Between the adjusting screw and the recoil spring of a track tensioner sits a piece that spreads the screw's push over the spring. Distances in mm, forward from the spring's rear end.

1. Spring: 80 outside, 48 inside, ground end; 10.8 kN fitted, 17 kN at most.
2. An M20 screw pushes from behind on the axis, with its tip at −2. It is turned under load and must stay central.
3. A guide rod, 45 across, stands inside the spring with its end at 62. It must meet a firm stop after moving back 20.
4. A shoulder screw comes through the rod and holds the spring at its fitted length. Its shoulder ends at 42, followed by 22 of M16 thread.
5. The piece must travel through a hole of 88.
6. Damp and mud; 1,000 a year.

All its faces are round and share one axis, so it is turned from a C45 billet and zinc plated. Nose and thread come from one chucking, so that the shoulder screw stands square; the socket follows.

The flange is 80 mm across, as the spring, and 14 mm thick. The spring's force acts 9.5 mm outside the nose and bends the flange with about 35 MPa.

The nose is 45 mm across, 1.5 mm clear inside the spring, and 42 mm long. Its end does two jobs: the shoulder screw is tightened against it, and the rod meets it after 20 mm of recoil.

The M20 tip sits in a socket 22 mm across and 12 mm deep, with a flared mouth, which keeps it central as it turns. The M16 thread is 26 mm deep for the screw's 22. Between its drilled hole and the socket 14 mm of solid steel remains to take the push.

The model, in CadQuery:

```python
"""Spring seat. Z points forward from the flange's rear face; the spring's rear end is at Z = 14.
The tension screw's tip bears on the socket's floor at Z = 12; the shoulder screw is tightened on the nose."""

import cadquery as cq

SPRING_D = 80
ROD_D = 45
SEAT_T, SEAT_NOSE, SEAT_TAP, SOCKET_D, SOCKET_DEEP = 14, 42, 26, 22, 12
KEEPER_THREAD = 16
KEEPER_PITCH = 2

r, nose, socket, end = SPRING_D / 2, ROD_D / 2, SOCKET_D / 2, SEAT_T + SEAT_NOSE
points = [(0, SOCKET_DEEP), (socket, SOCKET_DEEP), (socket, 2), (socket + 2, 0), (r - 1, 0), (r, 1), (r, SEAT_T), (nose, SEAT_T), (nose, end - 2), (nose - 2, end), (0, end)]
piece = (
    cq.Workplane("XZ")
    .polyline(points)
    .close()
    .revolve(360, (0, 0, 0), (0, 1, 0))
    .faces(">Z")
    .workplane(origin=(0, 0, end))
    .hole(KEEPER_THREAD, SEAT_TAP)
    .faces(">Z")
    .workplane(origin=(0, 0, end))
    .hole(KEEPER_THREAD - KEEPER_PITCH, SEAT_TAP + 2 * KEEPER_PITCH)
)

result = piece
```
